- One sheet of a servo motor's stator. 64 make a stack of 32 mm, so 192,000 are needed a year.
- All positions are from the shaft's axis. The rotor is 42 mm across with ten poles; at 3,000 rpm the field alternates at 250 Hz.
- The stack is shrunk into an aluminium bore of 74.00 mm and must stay tight to about 140 °C.
- A 2 mm pin at the rim, 9.3 mm off the +x axis, stops it turning under 7.17 Nm.
- Twelve coils, one a tooth, each 49 turns of 0.75 mm wire over 0.25 mm paper, laid by a needle that enters from the bore.
- End plates locate by four 1.5 mm pegs on a 68.6 mm circle, at 45 degrees and each quarter turn.
- The largest press gives 45 t.

At 250 Hz the iron loss matters, so the sheet is electrical steel M400-50A, 0.5 mm thick. It is bought with a bonding varnish that also insulates. With 192,000 a year, a progressive die cuts everything. About 0.9 m of edge at 460 MPa needs 21 t.

The outside is 74.09 mm: 0.09 mm of interference over a difference in expansion of about 0.0007 mm a degree holds for some 120 degrees of heating. The bore is 43 mm, for an air gap of 0.5 mm.

The teeth are 5.6 mm wide. A tooth's flux splits two ways behind it, so the yoke behind the slots is 2.9 mm at its thinnest, just over half a tooth. The 2.6 mm slot mouths let the needle in.

The pin's notch, 2.2 mm wide, and the 1.8 mm peg holes lie behind teeth, where the yoke is widest. The pegs' play takes up the scatter of mould and die.

The model, in FreeCAD:

```python
"""Stator lamination."""

from math import cos, radians, sin

import FreeCAD as App
import Part
from FreeCAD import Vector

PIN_SLOT = 2.2
SLOTS = 12
SHEET = 0.5
STATOR_D, STATOR_BORE, SHRINK = 74, 43, 0.09  # the housing is heated to 180 C to take the stack, and stays tight on it to 140 C
STATOR_NOTCH = (34.4, 9.3)
TOOTH, SHOE_BACK, SLOT_BACK, SLOT_MOUTH = 5.6, 22.6, 33, 2.6
PEG_CIRCLE = 68.6
PEG_HOLE = 1.8


def polar(radius, angle):
    return radius * cos(radians(angle)), radius * sin(radians(angle))


def circle_of(diameter, count, start=0):
    return [polar(diameter / 2, start + k * 360 / count) for k in range(count)]


PEGS = circle_of(PEG_CIRCLE, 4, 45)


def slot_corners(inset):
    """Half a stator slot that lies on +x, from the shoe to the yoke, drawn in by inset."""
    half = 180 / SLOTS
    turned = lambda x, y: (x * cos(radians(half)) + y * sin(radians(half)), x * sin(radians(half)) - y * cos(radians(half)))
    return [turned(SHOE_BACK + inset, TOOTH / 2 + inset), turned(SLOT_BACK - inset, TOOTH / 2 + inset), ((SLOT_BACK - inset) / cos(radians(half)), 0)]


def both_sides(half):
    return half + [(x, -y) for x, y in half[::-1] if abs(y) > 1e-6]


def stator_slot(inset=0, start=STATOR_BORE / 2 - 1):
    """A whole slot with its mouth, as the punch has it, or drawn in by inset."""
    half, mouth = radians(180 / SLOTS), SLOT_MOUTH / 2 - inset
    lip = (SHOE_BACK + inset - mouth * sin(half)) / cos(half)
    return both_sides([(start, mouth), (lip, mouth), *slot_corners(inset)])


def stator_notch():
    floor, middle = STATOR_NOTCH
    return [(x, middle + side * PIN_SLOT / 2) for x, side in ((floor, -1), (STATOR_D / 2, -1), (STATOR_D / 2, 1), (floor, 1))]


def prism(points):
    corners = [Vector(x, y, 0) for x, y in points]
    return Part.Face(Part.makePolygon(corners + corners[:1])).extrude(Vector(0, 0, SHEET))


lamination = Part.makeCylinder((STATOR_D + SHRINK) / 2, SHEET)
lamination = lamination.cut(Part.makeCylinder(STATOR_BORE / 2, SHEET))

slot = prism(stator_slot())
cuts = [slot.rotated(Vector(0, 0, 0), Vector(0, 0, 1), k * 360 / SLOTS) for k in range(SLOTS)]
cuts.append(prism(stator_notch()))
cuts += [Part.makeCylinder(PEG_HOLE / 2, SHEET, Vector(x, y, 0)) for x, y in PEGS]

result = lamination.cut(cuts).removeSplitter()
Part.show(result)
```
